A roller brush on a panel-cleaning robot throws water. This cover keeps the spray down and carries the spray bar and an edge sensor. Measure from the middle of the supporting beam's top face: ahead, up and sideways.
- Beam: 20 mm deep; M5 screws at 0, 293 and 586 mm to either side.
- Brush: 130 mm in diameter, axis 94 mm ahead and 11 mm down. Keep 10 mm clear.
- End plates: inner faces 597 mm to either side. Each end is closed by a 1.5 mm sheet.
- Spray fittings, 15 mm deep, lie behind the front: M3 at 53 mm up, 9, 243, 261 and 495 mm to either side. The two at 9 mm are fixed 20 mm studs. The middle fitting's 16 mm inlet points up and slides over them from behind.
- Sensor bracket on the front: M4, 64 mm up, 25 mm to either side. Its cable needs an 8 mm grommet, 42 mm up, 14 mm left.
- Four M3 studs for cable clips, 77 mm left.
- 200 a year.

A rounded cover would need rolling or a forming tool. Four bends in one sheet follow the brush nearly as well, so I laser-cut 1.5 mm 5052 and fold it. It is 1,191 mm long, which leaves room for a 1.5 mm end sheet on each side.

From a flange on the beam, one panel rises steeply, a second leans forward, the top runs level 74 mm above the beam, and the front drops 49 mm. The closest place to the brush is the steep panel, with 14.5 mm. The front ends well above the glass, so the brush can meet dirt freely.

The front panel has the holes for fittings, sensor bracket and grommet. In the top, a notch 44 mm wide reaches 36 mm back from the front. The inlet's rear edge sits 17 mm behind the front face, and the fitting must start nearly 19 mm further back to pass its studs, so a shorter notch would block it. Four 3 mm holes take the clip studs, two in the steep panel and two in the top.

The part in CadQuery (millimetres):

```python
"""Hood. The origin is the middle of the beam, 20 mm below its top face; x runs aft, y to the right and z up."""

from math import atan2, cos, degrees, pi, radians, sin
import cadquery as cq

SIDES = (-1, 1)
CLEAR = {3: 3.4, 4: 4.5, 5: 5.5, 6: 6.6, 8: 9}
CLINCH = {4: (5.4, 7.9, 2), 5: (6.4, 8.7, 2), 6: (8.7, 11, 4)}  # hole, body, height
THIN = 1.5


def polar(radius, angle, centre=(0, 0)):
    return centre[0] + radius * cos(radians(angle)), centre[1] + radius * sin(radians(angle))


def grid(xs, ys):
    return [(x, y) for x in xs for y in ys]


def both(size, centre=0):
    return centre - size, centre + size


SHELF_SCREWS = grid(both(25), (12,))
SENSOR_LEAD = (14, -10)
GROMMET_D = 8
P_CLIP_EYE = (7, 2.6)
HEAD_Y = 597
BEAM_U = 10
BEAM_W = 20
SENSOR_LEAD_Y = -70
HOOD_FRONT, HOOD_TOP, HOOD_HEM = -173, 94, 45
HOOD_LINE = [(BEAM_U, BEAM_W + THIN), (-BEAM_U, BEAM_W + THIN), (-35, 73), (-68, HOOD_TOP), (HOOD_FRONT, HOOD_TOP), (HOOD_FRONT, HOOD_HEM)]
HOOD_SCREWS, INLET_L, INLET_W = (-586, -293, 0, 293, 586), 36, 44
FRONT_SENSOR_W = 72
FITTING_EAR = 9
PIPE_W = 82
NOZZLE_PITCH = 252


def folded(line, thickness, radius):
    """The section of a bent sheet that lies to the left of a line."""
    ways = [atan2(b[1] - a[1], b[0] - a[0]) for a, b in zip(line, line[1:])]
    near, far = [], []
    for point, before, after in zip(line, ways[:1] + ways, ways + ways[-1:]):
        turn = (after - before + pi) % (2 * pi) - pi
        across = polar(thickness / cos(turn / 2), degrees(before + turn / 2) + 90, point)
        near.append((*point, radius + thickness * (turn > 0)) if turn else point)
        far.append((*across, radius + thickness * (turn < 0)) if turn else across)
    return near + far[::-1]


def shifted(points, x=0, y=0):
    return [(p[0] + x, p[1] + y) for p in points]


FITTING_SCREWS = [(side * y, PIPE_W - FITTING_EAR) for side in SIDES for y in (*both(FITTING_EAR, NOZZLE_PITCH), 2 * NOZZLE_PITCH - FITTING_EAR)]
FITTING_STUDS = grid(both(FITTING_EAR), (PIPE_W - FITTING_EAR,))

SLOPE = cq.Vector(HOOD_LINE[2][0] - HOOD_LINE[1][0], 0, HOOD_LINE[2][1] - HOOD_LINE[1][1])

# bent sheet
section = folded(HOOD_LINE, THIN, THIN)
hood = cq.Workplane("XZ").polyline([p[:2] for p in section]).close().extrude(HEAD_Y - THIN, both=True)
for x, z, radius in [p for p in section if len(p) == 3]:
    hood = hood.edges("|Y").edges(cq.selectors.NearestToPointSelector((x, 0, z))).fillet(radius)

# beam screws and inlet
beam = cq.Workplane("XY", origin=(0, 0, BEAM_W))
hood = hood.copyWorkplane(beam).pushPoints(grid((0,), HOOD_SCREWS)).circle(CLEAR[5] / 2).cutBlind(THIN)
inlet = (
    cq.Workplane("XY", origin=(HOOD_FRONT, 0, HOOD_TOP - 3 * THIN))
    .box(2 * INLET_L, INLET_W, 3 * THIN, centered=(True, True, False))
    .edges("|Z")
    .fillet(2)
)
hood = hood.cut(inlet)

# front holes
front = cq.Workplane("YZ", origin=(HOOD_FRONT, 0, 0))
for d, points in (
    (CLEAR[3], FITTING_SCREWS),
    (CLINCH[4][0], shifted(SHELF_SCREWS, 0, FRONT_SENSOR_W)),
    (3, FITTING_STUDS),
    (GROMMET_D, [(-SENSOR_LEAD[0], FRONT_SENSOR_W + SENSOR_LEAD[1])]),
):
    hood = hood.copyWorkplane(front).pushPoints(points).circle(d / 2).cutBlind(THIN)

# clip studs on the slope and under the top
slope = cq.Workplane(
    cq.Plane(
        origin=(HOOD_LINE[2][0], SENSOR_LEAD_Y, HOOD_LINE[2][1]),
        xDir=SLOPE,
        normal=(-SLOPE.z, 0, SLOPE.x),
    )
)
top = cq.Workplane("XY", origin=(0, SENSOR_LEAD_Y, HOOD_TOP))
hood = hood.copyWorkplane(slope).pushPoints(grid((-44, -12), (-P_CLIP_EYE[0],))).circle(3 / 2).cutBlind(THIN)
hood = hood.copyWorkplane(top).pushPoints(grid((-80, -120), (-P_CLIP_EYE[0],))).circle(3 / 2).cutBlind(-THIN)

result = hood
```
